The lower arm of a manipulator is two plates joined across a gap; this is the right one. Its inner face lies 62 mm from the arm's middle. Coordinates run from the shoulder axis: first toward the elbow, then up.

- Shoulder hub at 0, 0: 84 mm face, 50 mm spigot, six M8 threads on a 67 mm circle.
- Shoulder actuator's 20 mm pin at 105, 0.
- Elbow actuator's 25 mm trunnion at 130, 76.
- Elbow's 30 mm pin at 580, 0, with an angle sensor outside it on three M4 screws, 50 mm circle.
- Spacer bars, 28 mm, at 290, −14; 370, −28; and 450, −28.

Each actuator peaks at 25 kN, shared by both plates. All pins turn. Three cables up to 8 mm must cross from outside to inside between 175 and 260. Outdoor use; one per robot, twelve a year.

Per plate, each actuator pin brings 12.5 kN, and that sets the bearings. The pins turn in flanged composite bushes. The 20 mm one, 11.5 mm long, is the most loaded: 12,500 / (20 × 11.5) = 54 N/mm².

The plate is 16 mm 6061-T6, routed from both sides. Its outline is a band drawn round the shoulder, trunnion, elbow and lower spacers, so metal lies directly between the loaded points.

The shoulder spigot sits in a 50 mm bore, which locates the plate while six sunk M8 screws clamp it. One sunk M8 goes into each spacer.

Two pockets, 9 mm deep from the inside, lighten the web to 7 mm. The rims and all bushed bores keep the full 16 mm.

A window of 74 × 40 mm with rounded corners lets the cables through. Three M4 threads round the elbow bore take the sensor.

CAD program (CadQuery, mm):

```python
"""Right link plate. The origin is on the shoulder axis in the arm's middle: x points outward, z up, and the elbow lies toward -y, so the brief's first coordinate is -y here."""

import math
import cadquery as cq

LEAD_IN = 0.5
LINK_L, LINK_X, LINK_T, LINK_R = 580, 62, 16, 48
LEVER, TRUNNION = (-105, 0), (-130, 76)  # the shoulder actuator's pin, the elbow actuator's seat
CROSS_TUBES = [(-290, -14), (-370, -28), (-450, -28)]
SHOULDER_SPIGOT_D = 50
SHOULDER_PCD = 67
ARM_BUSH, TRUNNION_BUSH, EYE_BUSH = (30, 34, 16, 42, 2), (25, 28, 16.5, 35, 1.5), (20, 23, 11.5, 30, 1.5)
SENSOR_PCD = 50
SENSOR_THREAD = 4
M8_HOLE, M8_COUNTERBORE, M8_SINK = 9, 14.5, 8.5
LINK_OUT = LINK_X + LINK_T
ELBOW = (-LINK_L, 0)


def across(x, at=(0, 0)):
    """Workplane with (y, z), looking along +x."""
    return cq.Workplane("YZ", origin=(x, *at))


def lobes(plane, *discs):
    """The outline of a band drawn tight round discs (u, v, r), given counter-clockwise."""
    touches = []
    for (u0, v0, r0), (u1, v1, r1) in zip(discs, discs[1:] + discs[:1]):
        normal = math.atan2(v1 - v0, u1 - u0) - math.acos((r0 - r1) / math.hypot(u1 - u0, v1 - v0))
        c, s = math.cos(normal), math.sin(normal)
        touches += [(u0 + r0 * c, v0 + r0 * s), (u1 + r1 * c, v1 + r1 * s)]
    band = plane.moveTo(*touches[0])
    for k in range(0, len(touches), 2):
        band = band.lineTo(*touches[k + 1])
        band = band.tangentArcPoint(touches[(k + 2) % len(touches)], relative=False)
    return band.close()


def pocket(points, r, depth):
    """A recess from the inner face, its corners rounded."""
    return across(LINK_X).polyline(points).close().extrude(depth).edges("|X").fillet(r)


plate = lobes(
    across(LINK_X),
    (0, 0, LINK_R + 2),
    (*TRUNNION, 32),
    (*ELBOW, LINK_R - 6),
    (CROSS_TUBES[-1][0], -18, LINK_R - 18),
).extrude(LINK_T)

# Bores that fit something, with their lead-in
for at, d in (
    ((0, 0), SHOULDER_SPIGOT_D),
    (ELBOW, ARM_BUSH[1]),
    (TRUNNION, TRUNNION_BUSH[1]),
    (LEVER, EYE_BUSH[1]),
):
    plate = plate.copyWorkplane(across(LINK_OUT, at)).pushPoints([(0, 0)]).hole(d)
plate = (
    plate.faces("<X")
    .edges("%CIRCLE")
    .filter(lambda e: e.radius() < SHOULDER_SPIGOT_D / 2 + 1)
    .chamfer(LEAD_IN)
)

# lightened from inside
for points in (
    [(-175, -28), (-265, -28), (-275, 0), (-330, 0), (-330, 58), (-175, 78)],
    [(-350, 0), (-520, 0), (-520, 32), (-350, 56)],
):
    plate = plate.cut(pocket(points, 10, 9))

# the harness passes here
plate = plate.cut(pocket([(-255, -10), (-181, -10), (-181, 30), (-255, 30)], 12, LINK_T))

# The clearance holes of screws, with their counterbores
plate = (
    plate.copyWorkplane(across(LINK_OUT))
    .polarArray(SHOULDER_PCD / 2, 30, 360, 6)
    .cboreHole(M8_HOLE, M8_COUNTERBORE, M8_SINK)
    .copyWorkplane(across(LINK_OUT))
    .pushPoints(CROSS_TUBES)
    .cboreHole(M8_HOLE, M8_COUNTERBORE, M8_SINK)
)

# The tapped holes of the sensor's screws
plate = (
    plate.copyWorkplane(across(LINK_OUT, ELBOW))
    .polarArray(SENSOR_PCD / 2, 90, 360, 3)
    .hole(SENSOR_THREAD)
)

result = plate
```
